The rear end of a hand-operated pinion shaft has to be carried between two steel side plates that stand 39 mm apart. The shaft, 11.95 across, runs back at right angles to the plates' front edges, 18.08 from the right plate and 20.92 from the left, and reaches 14 behind those edges; each plate has two countersunk holes for M4 screws, 7.5 behind its edge and 16 above and below the shaft, and a crank's hub turns from 16 behind the edge onward. The pinion ends 0.2 ahead of the edges and puts up to 0.8 kN on this bearing, over a quarter turn either way, at 500 products a year.

A steel block would need a separate bush. Brass carries the steel shaft directly, and free-cutting brass saws, drills and taps quickly, so block and bearing become one piece.

It is cut from flat bar of 14.29 x 44.45 mm, so that only the two ends need milling, to 39 between the plates. The thickness fits in the 16 mm ahead of the crank and gives the shaft its full 14 mm of bearing. The pressure is 800 / (12 x 14) = 4.8 MPa, which is little for slow, greased turning.

The 12 mm bore is reamed in a jig, 1.42 off the block's middle, where the shaft runs. Each end has two M4 threads, 12 deep. At 16 above and below the shaft they leave 8 mm of metal beside the bore.

CAD program (build123d, mm):

```python
"""Bearing block. y runs back, and the plates' front edges are at y = -81; x = 0 is midway between the plates, and the shaft's axis is at x = 1.42, toward the right plate, and z = 0."""

from build123d import *

INCH = 25.4
GA11 = 3.04
POLE_PITCH = 65
LEFT_PLATE = -POLE_PITCH / 2
SLIDE_ROOM, CRANK_ROOM = 5.5, 39
MID_PLATE = LEFT_PLATE + GA11 + SLIDE_ROOM
RIGHT_PLATE = MID_PLATE + GA11 + CRANK_ROOM
CRANK_X = RIGHT_PLATE - CRANK_ROOM / 2
SHAFT_D = 12
BLOCK_Y, BLOCK_H, BLOCK_THREAD, BLOCK_SCREWS = (-81, -81 + 9 / 16 * INCH), 7 / 4 * INCH, 12, [(-73.5, z) for z in (-16, 16)]
X = Vector(1, 0, 0)
Y = Vector(0, 1, 0)


def rects(w, h, places=((0, 0),), r=0):
    with BuildSketch() as sketch:
        with Locations(*places):
            RectangleRounded(w, h, r) if r else Rectangle(w, h)
    return sketch.sketch


def circles(d, places=((0, 0),)):
    with BuildSketch() as sketch:
        with Locations(*places):
            Circle(d / 2)
    return sketch.sketch


def pad(sketch, axis, start, end, draft=0, mode=Mode.ADD):
    """Extrudes a sketch along X (drawn in y, z), Y (x, z) or Z (x, y); with draft it narrows toward the end."""
    plane = Plane.YZ.offset(start) if axis is X else Plane.XZ.offset(-start) if axis is Y else Plane.XY.offset(start)
    way = axis * (end - start)
    solids = [Solid.extrude(plane * face, way) for face in sketch.faces()]
    if draft:
        solids = [solid.draft(solid.faces() - solid.faces().filter_by(plane), Plane(plane.origin, z_dir=way), draft) for solid in solids]
    add(solids, mode=mode)


def pocket(sketch, axis, start, end, draft=0):
    pad(sketch, axis, start, end, draft, Mode.SUBTRACT)


half = CRANK_ROOM / 2
with BuildPart() as part:
    pad(rects(CRANK_ROOM, BLOCK_H), Y, *BLOCK_Y)
    pocket(circles(SHAFT_D, [(-CRANK_X, 0)]), Y, *BLOCK_Y)
    for s in (-1, 1):
        pocket(circles(4, BLOCK_SCREWS), X, s * half, s * (half - BLOCK_THREAD))

result = part.part
```
